At the mouth of a robot's water monitor, a fixed body in the middle of the stream must form a ring-shaped jet of about 30 L/s at 10 bar. The nozzle's seat widens from 27 mm radius, at the datum, to 30.5 mm radius 5 mm downstream, a half angle of 35°. The body sits on the end of a hollow stem, 15.9 mm outside and 10.3 mm inside, 20 mm upstream of the datum; an M10 thread lies at the stem's far end. A sleeve of 72.1 mm bore slides round it to change jet to fog. Test pressure is 15 bar, the water may carry grit, and 120 are made a year.

Water at 10 bar leaves at 44.7 m/s, so 30 L/s asks for about 670 mm² of throat. A cone with the seat's own 35° half angle keeps the gap even along the seat and sends the water forward.

The cone starts at 8 mm radius on the stem and reaches 22 mm at the datum. The gap square to the cone is then 5 × cos 35° = 4.1 mm, and the throat about 651 mm². That is 29 L/s before losses, so a slightly longer stem has to be tried at a flow test.

The cone ends at 30 mm radius, which leaves 6 mm to the sleeve for the water to pass. The whole body is 41 mm long.

It is turned from 6061 and anodised against grit. A 10.2 mm bore takes a long M10 screw through the stem. At 15 bar the water pushes with up to π × 27² × 1.5 = 3.4 kN, which puts 29 MPa under the screw's 16 mm head.

The part in CadQuery (millimetres):

```python
"""Baffle. z runs downstream; the datum, where the nozzle's seat begins to widen, lies at z = 217."""

import math
import cadquery as cq

JET_ANGLE = 35
BAFFLE_AT = 197
BAFFLE_END = 238

JET_SLOPE = math.tan(math.radians(JET_ANGLE))
BAFFLE = [
    (5.1, BAFFLE_AT),
    (8, BAFFLE_AT),
    (30, BAFFLE_AT + 22 / JET_SLOPE),
    (30, BAFFLE_END - 4),
    (24, BAFFLE_END),
    (5.1, BAFFLE_END),
]

baffle = (
    cq.Workplane("XZ")
    .polyline(BAFFLE)
    .close()
    .revolve(360, (0, 0, 0), (0, 1, 0))
    .edges(cq.selectors.NearestToPointSelector((0, 0, BAFFLE_END - 4)))
    .fillet(2)
)

result = baffle
```
